- Joins the front axle beam of an 850 kg delivery vehicle to a suspension arm. Two plates stand 40 mm apart, one on each side of the arm's bushes.
- Datum: the beam's centre; y rearward, z up.
- Beam: square tube 50 x 50, corner radius 8, passing through.
- Arm: two M12 bolts, at y -49.8, z -111.5 and at y 42.4, z -88.5.
- Braking puts 318 N m about the beam and 1.4 kN rearward into each pair.
- One of the four also has the bracket of a lateral rod welded to its face, just under the beam.
- Ground clearance: nothing lower than z -145.
- Road spray and stones. 1200 needed yearly.

The plate turns the axle's brake torque into a pair of forces on two bolts. The rearward force acts 100 mm above the bolts' middle, which takes 143 N m off the 318. The bolts lie 95 mm apart, so the remaining 175 N m makes 1.84 kN at each. With half the rearward force that is 2.1 kN a bolt, or 1.1 kN a plate. On 5 mm of S355 a 12 mm bolt then bears with 18 MPa. The thickness leaves room for welding and for bumps.

The outline is a band drawn round four circles: 20 and 18 mm radius at the bolts, and two of 23 mm round the beam. It has no inner corners where a crack could start, and its lowest point is z -131.5. The holes are 12.5 mm.

The beam passes through a window of 51 mm with corners of 6 mm, and the plate is welded to it all round. A 50 mm tube may be 50.5 mm wide, with corners as sharp as 6.4 mm. A window of 50.2 mm with the tube's nominal corner radius would be up to 0.3 mm too narrow for it, and the plate wouldn't slide on. Round a nominal tube the gap is 0.5 mm at the sides and 1.5 mm at the corners, which the weld fills. The plate doesn't locate itself, so a jig holds it by its bolt holes for welding. About 7.5 mm of steel remain above the beam. Everything is flat and laser cut in one go; powder coating follows welding.

The model, in CadQuery:

```python
"""Front axle plate."""

import math
import cadquery as cq

TYRE_R = 223
AXLE_Z = TYRE_R
M12_HOLE = 12.5
TUBE = 40
FLOOR_Z = 215
FLOOR_MID = FLOOR_Z - TUBE / 2
BAY_Y = 335
PIVOT_Z = FLOOR_MID
LUG_REACH = 30
PLATE = 5
FRONT_PIVOT_Y = BAY_Y - TUBE / 2 - LUG_REACH
ARM_L, FRONT_ARM_SLOPE, ARM_BOLT = 345, 14, 250
BEAM = 50
WINDOW, WINDOW_R = BEAM + 1, 6  # passes a tube that is 50.5 wide, with corners of 6.4


def sin(degrees):
    return math.sin(math.radians(degrees))


def cos(degrees):
    return math.cos(math.radians(degrees))


def belt(*circles):
    """The outline of a band laid round circles (x, y, radius), given anticlockwise."""
    sides = []
    for (x0, y0, r0), (x1, y1, r1) in zip(circles, circles[1:] + circles[:1]):
        normal = math.degrees(math.atan2(y1 - y0, x1 - x0) - math.acos((r0 - r1) / math.hypot(x1 - x0, y1 - y0)))
        sides.append(((x0 + r0 * cos(normal), y0 + r0 * sin(normal)), (x1 + r1 * cos(normal), y1 + r1 * sin(normal))))
    band = cq.Workplane("XY").moveTo(*sides[0][0])
    for (_, end), (following, _) in zip(sides, sides[1:] + sides[:1]):
        band = band.lineTo(*end).tangentArcPoint(following, relative=False)
    return band.close()


def on_arm(s):
    """The point at s along the front arm, in (y, z) about the axle."""
    return (FRONT_PIVOT_Y - s * cos(FRONT_ARM_SLOPE), PIVOT_Z - s * sin(FRONT_ARM_SLOPE) - AXLE_Z)


# Joins arm and axle. Drawn in (y, z) about the axle.
eye, bolt = on_arm(ARM_L), on_arm(ARM_BOLT)
ears = [(*eye, 20), (*bolt, 18), (22, 10, 23), (-22, 10, 23)]

window = (
    cq.Workplane("XY")
    .box(WINDOW, WINDOW, PLATE, centered=(True, True, False))
    .edges("|Z")
    .fillet(WINDOW_R)
)

result = (
    belt(*ears)
    .extrude(PLATE)
    .cut(window)
    .faces(">Z")
    .workplane(origin=(0, 0, 0))
    .pushPoints([eye, bolt])
    .hole(M12_HOLE)
)
```
